The gimbal joins a robot finger to its housing: it swings ±20° about one axis and carries the finger's root joint above it. Take the swing axis as datum, x along it to the grip, with x 0 under the root shaft, z up.

The swing shaft is 3 mm and must turn with the gimbal. Idlers run on it against flat faces at x 4.65 (14 mm diameter) and x -1.15 (8 mm). The root shaft, 3 mm and 23.4 mm long, lies along y at z 16.5, and a screw head seats on each end. The root link's hub is 16.4 mm wide over its bush flanges. At full opening its two teeth, y ±6.3 to ±8.1, arrive with flat faces at x 2.3, z 6.6 to 11.5, and bring 3.6 N m about the root axis.

A saddle with two 1.9 mm pegs sits at x 1.75, y ±3.1, z 4.5. A 4 x 2 mm magnet goes underneath, at x 1.75. The housing's opening is 12.4 mm along x, centred on x 0. 90 a year, indoors.

The stop load settles the material. 3.6 N m at a lever of 8.4 mm is 428 N, shared by two contacts of about 3 x 1.8 mm: 39 MPa. 6061-T6 takes that easily and also holds a thread, so the gimbal is milled from it and black anodised.

The side view is a 12 mm round lug on a neck 8.8 mm wide. Two such lugs, 3.1 mm thick and 16.8 mm apart, leave the hub 0.2 mm a side. They are 23 mm over their outsides, 0.4 mm less than the shaft, so the screws seat on the shaft and cannot squeeze the fork.

Between the lugs only a 5.8 mm blade remains, with the idlers' faces on either side. In front, two ledges rise to z 9.6 and meet the teeth. An M2.5 set screw from above locks the swing shaft. The body is 11.2 mm along x, 0.6 mm clear of the opening on each side.

The model, in FreeCAD:

```python
"""Gimbal. Origin on the swing axis."""

import math
import FreeCAD as App
import Part
from FreeCAD import Vector

GIMBAL_RISE = 16.5
LUG_R, LUG_Y, GIMBAL_X, NECK_X, NECK_R = 6, (8.4, 11.5), 5.6, 7, 2.6
BLADE_X, BLADE_H, GIMBAL_R, LEDGE = (-1.15, 4.65), 4.5, 2.6, (2.3, 6.3, 9.6)
SWING_X = sum(BLADE_X) / 2
SWING_MAGNET = (4, 2)
SADDLE_PEG_Y = 3.1
SET_SCREW = (2.5, 3)
SHAFT_D = 3
SIDES = (-1, 1)
FAR = 60


def both(half):
    return -half, half


def slab(x, y, z, radius=0):
    """A block between two values on each axis, its edges along X rounded if asked."""
    block = Part.makeBox(abs(x[1] - x[0]), abs(y[1] - y[0]), abs(z[1] - z[0]), Vector(min(x), min(y), min(z)))
    if radius:
        block = block.makeFillet(radius, [e for e in block.Edges if e.BoundBox.XLength > 1])
    return block


def rod(d, start, end):
    way = Vector(*end) - Vector(*start)
    return Part.makeCylinder(d / 2, way.Length, Vector(*start), way)


def bore(d, start, end, lead=0.3):
    """A through hole with a lead-in chamfer at each mouth."""
    way = Vector(*end) - Vector(*start)
    leads = [
        Part.makeCone(d / 2 + lead, d / 2, lead, Vector(*start), way),
        Part.makeCone(d / 2 + lead, d / 2, lead, Vector(*end), way * -1),
    ]
    return rod(d, start, end).multiFuse(leads)


def gimbal_side(y):
    """The gimbal seen from a flank: a round lug on a waisted neck."""
    neck_z = GIMBAL_RISE - math.sqrt((LUG_R + NECK_R) ** 2 - NECK_X ** 2)
    # the neck's arcs start on the flanks and run tangent into the lug
    flank_z = neck_z - math.sqrt(NECK_R ** 2 - (NECK_X - GIMBAL_X) ** 2)
    share = NECK_R / (LUG_R + NECK_R)
    lug_x = NECK_X * (1 - share)
    lug_z = neck_z + share * (GIMBAL_RISE - neck_z)

    foot_l, foot_r = Vector(-GIMBAL_X, y, -BLADE_H), Vector(GIMBAL_X, y, -BLADE_H)
    flank_l, flank_r = Vector(-GIMBAL_X, y, flank_z), Vector(GIMBAL_X, y, flank_z)
    lug_l, lug_r = Vector(-lug_x, y, lug_z), Vector(lug_x, y, lug_z)
    outline = [
        Part.LineSegment(foot_l, foot_r),
        Part.LineSegment(foot_r, flank_r),
        Part.Arc(flank_r, Vector(NECK_X - NECK_R, y, neck_z), lug_r),
        Part.Arc(lug_r, Vector(0, y, GIMBAL_RISE + LUG_R), lug_l),
        Part.Arc(lug_l, Vector(NECK_R - NECK_X, y, neck_z), flank_l),
        Part.LineSegment(flank_l, foot_l),
    ]
    return Part.Face(Part.Wire([c.toShape() for c in outline]))


(inner, outer), (ledge_x, ledge_y, ledge_z) = LUG_Y, LEDGE
gimbal = gimbal_side(-outer).extrude(Vector(0, 2 * outer, 0))

# the fork; in front it leaves two ledges, on which the root link's teeth stop
gimbal = gimbal.cut(slab((ledge_x - FAR, ledge_x), both(inner), (BLADE_H, FAR), GIMBAL_R))
gimbal = gimbal.cut(slab((ledge_x, ledge_x + FAR), both(ledge_y), (BLADE_H, FAR), GIMBAL_R))
gimbal = gimbal.cut(slab((ledge_x, ledge_x + FAR), both(inner), (ledge_z, FAR)))
for s, face in zip(SIDES, BLADE_X):
    gimbal = gimbal.cut(slab((face, s * FAR), both(inner), both(FAR)))
gimbal = gimbal.removeSplitter()

gimbal = gimbal.cut(bore(SHAFT_D, (0, -outer, GIMBAL_RISE), (0, outer, GIMBAL_RISE)))
gimbal = gimbal.cut(bore(SHAFT_D, (BLADE_X[0], 0, 0), (BLADE_X[1], 0, 0)))
for s in SIDES:
    gimbal = gimbal.cut(rod(2.1, (SWING_X, s * SADDLE_PEG_Y, BLADE_H), (SWING_X, s * SADDLE_PEG_Y, BLADE_H - 2)))
# a set screw locks the swing shaft
gimbal = gimbal.cut(rod(SET_SCREW[0], (SWING_X, 0, BLADE_H), (SWING_X, 0, 0)))
gimbal = gimbal.cut(rod(SWING_MAGNET[0] + 0.1, (SWING_X, 0, -BLADE_H), (SWING_X, 0, SWING_MAGNET[1] - BLADE_H)))

result = gimbal.removeSplitter()
Part.show(result)
```
